- Carries one end of a light foam roller on its bearing. The roller leans on a turbine blade and turns freely.
- Datum: the outer face of the roller's end disc. The disc is rigid foam, 12 mm thick, with a 42.2 mm bore.
- Bearing: sealed 6805, 25 × 37 × 7 mm, inner ring 28.8 mm outside. Its outer face lies 3 mm outside the datum.
- A fixed sleeve, 25 mm across, fills the bearing and ends 1 mm past it; the fixed 22 mm axle inside it runs on inward.
- A fixed clamp stands 26 mm outside the datum.
- Load: up to 80 N radially, all on one end if the blade sits off centre. Speed is about 90 rpm.
- Rain and blade dust. 24 a year.

Foam cannot hold a bearing ring, so the hub's task is to spread a small hard seat over a large soft one. I turn it from 6061 bar.

A 42 mm barrel fills the disc's full 12 mm and leaves 0.1 mm all round for adhesive. At 80 N the foam under it sees 80 / (42 × 12) = 0.16 MPa. A 60 mm flange, 3 mm thick, lies on the disc's face: it sets the depth, keeps the hub square while the bond cures, and adds about 1,400 mm² of bonded area.

The bearing seat is bored to 36.98 mm for a light press fit. It is 7 mm deep from the flange's face, so the ring ends flush there, well clear of the clamp. In the lathe the seat is bored true to the barrel, so the roller runs true.

Behind the seat a 34 mm hole leaves a step for the outer ring and clears both inner ring and sleeve.

The model, in CadQuery:

```python
"""Spool hub."""

import cadquery as cq

LEAD_IN = 0.5
BEARING_PRESS = 0.02
SPOOL_BEARING = (25, 37, 7, 28.8)  # 6805: bore, outside, width, inner ring
SPOOL_HUB_D = 60
SPOOL_BARREL = 42
SPOOL_HUB_L = 12
SPOOL_FLANGE = 3
SPOOL_HUB_WAY = 34


def spun(profile):
    """A turned body about z from its (radius, z) corners."""
    return cq.Workplane("XZ").polyline(profile).close().revolve(360, (0, 0), (0, 1))


SPOOL_HUB_SEAT = SPOOL_BEARING[1] - BEARING_PRESS

seat, deep, r, way = SPOOL_HUB_SEAT / 2, SPOOL_FLANGE - SPOOL_BEARING[2], SPOOL_BARREL / 2, SPOOL_HUB_WAY / 2
hub = spun([(way, -SPOOL_HUB_L), (r - LEAD_IN, -SPOOL_HUB_L), (r, LEAD_IN - SPOOL_HUB_L), (r, 0), (SPOOL_HUB_D / 2, 0), (SPOOL_HUB_D / 2, SPOOL_FLANGE),
            (seat + LEAD_IN, SPOOL_FLANGE), (seat, SPOOL_FLANGE - LEAD_IN), (seat, deep), (way, deep)])

result = hub
```
